The left mast of a lifting frame slides up and down through a carriage. Heights are from its lower end.

- Inner side: a guide rail with a 90 mm foot, on a welded pad, from 60 to 2,160 mm. Its M8 screws stand in pairs 60 mm apart, in eight rows 280 mm apart from 130 mm up, and reach 9 mm past the pad.
- Front: a lifting rack on a welded pad 70 wide and 15 thick. The rack is tapped M10 from its back only, at six places 280 mm apart from 646.5 mm up; the screws are M10 × 35 with 16 mm heads.
- Both ends: 200 mm square flanges, welded on, the upper one clear of the rail.

The rack pulls with 7.5 kN, 100 mm in front of the mast's axis; bending peaks at 1.1 kN m. 20 a year, for a damp hall.

Bending in both directions and flat faces for rail and rack call for a square hollow section. I use S235 tube of 100 × 100 × 8 mm, sawn square.

The 100 mm face takes the rail's 90 mm foot. The 8 mm wall gives the M8 screws one diameter of thread, so no nuts are needed inside. At 1.1 kN m the stress stays under 20 MPa, with the holes taken off.

The rack can only be screwed from behind, so its screws sit inside the tube: 11 mm holes through the front wall, and opposite each a 20 mm hole in the rear wall that lets the 16 mm head and the key through. Wall and pad take 23 mm of the screw, which leaves 12 in the rack.

At 2,195 mm the tube ends 35 mm above the rail. All holes are drilled after the pads and flanges are welded on, so they follow the finished mast.

The 20 mm holes let the hall's damp into the tube, and the solid lower flange closes its foot: with no drain, condensate can't run out, and rusts the bare inside at the flange's weld. So the rear wall has a half-round drain notch of 10 mm radius in the middle of its lower edge. It is cut before the flange is welded on, and the weld leaves it open.

CAD program (build123d, mm):

```python
"""Left mast."""

import math
from build123d import *

X = Vector(1, 0, 0)
Y = Vector(0, 1, 0)
CLEAR = {4: 4.5, 5: 5.5, 6: 6.6, 8: 9, 10: 11, 12: 13.5, 14: 15.5, 16: 17.5, 20: 22}  # ISO 273 holes


def row(count, pitch):
    return [(k - (count - 1) / 2) * pitch for k in range(count)]


FRAME_TUBE = (200, 200, 10, 12)
CARRIAGE_TUBE = MAST_TUBE = (100, 100, 8, 10)
BIG = FRAME_TUBE[0]
SMALL = CARRIAGE_TUBE[0]
RUNWAY_Z = 3140
BEAM_TOP = RUNWAY_Z + BIG / 2
PAD_SEAT = 15
RAIL_Z = BEAM_TOP + PAD_SEAT
BLOCK_H = 42
LIFT_MODULE = 5
LIFT_RACK_HOLES = row(6, 280)
FOOT = (100, 220, 20)
FOOT_Z = RAIL_Z + BLOCK_H
CAR_LOW = FOOT_Z + FOOT[2]
CAR_TOP = CAR_LOW + SMALL
DECK = (110, 650, 10)
DECK_T = DECK[2]
REDUCER_HALF = 125
SHAFT_Z = CAR_TOP + 3 * DECK_T + REDUCER_HALF
T_Z = 2880
T_HOLES = [(y, z) for y in row(2, 60) for z in row(8, 280)]
HOOK_FRAME_TOP = 1740
MAST_L = 2195
MAST_FLANGE = (200, 200, 15)
MAST_LOW = HOOK_FRAME_TOP + 2 * MAST_FLANGE[2]
MAST_Z = MAST_LOW + MAST_L / 2
LIFT_RACK_Z = SHAFT_Z - 29 * math.pi * LIFT_MODULE  # a gap faces the pinion
ACCESS_D = 20  # way to the rack's screws through the back of the mast
NOTCH_D = 20  # half-round drain in the back's lower edge, cut before the flange is welded on; the weld leaves it open
CUT = Mode.SUBTRACT


def disc(diameter, z0, z1, mode=Mode.ADD):
    """Adds or cuts a cylinder from z0 to z1 at the current locations."""
    with Locations((0, 0, (z0 + z1) / 2)):
        Cylinder(diameter / 2, abs(z1 - z0), mode=mode)


def bore(diameter, points, z0, z1):
    with Locations(*points):
        disc(diameter, z0, z1, CUT)


def facing(origin, z, x=None):
    """A place whose z axis, and x axis if it matters, point the given ways."""
    return Plane(origin, x_dir=x, z_dir=z).location


def tube(size, length, holes=(), lies=Location()):
    """A hollow section, centred along z. Holes go through one wall: (diameter, that wall's outward way, offset from the middle), in the product's axes."""
    width, height, wall, radius = size
    with BuildPart() as piece:
        with BuildSketch():
            RectangleRounded(width, height, radius)
            RectangleRounded(width - 2 * wall, height - 2 * wall, radius - wall, mode=CUT)
        extrude(amount=length / 2, both=True)
        for diameter, way, spot in holes:
            place = lies.inverse() * facing(spot, way)
            face = (width if abs(place.z_axis.direction.X) > 0.5 else height) / 2
            bore(diameter, [place], face - wall, face)
    return piece.part


side = -1

rail = [(8, -side * X, (0, y, T_Z - MAST_Z + z)) for y, z in T_HOLES]
screws = [(d, way, (0, 0, LIFT_RACK_Z - MAST_Z + z)) for d, way in ((CLEAR[10], -Y), (ACCESS_D, Y)) for z in LIFT_RACK_HOLES]

drain = [(NOTCH_D, Y, (0, 0, -MAST_L / 2))]

result = tube(MAST_TUBE, MAST_L, rail + screws + drain)
```
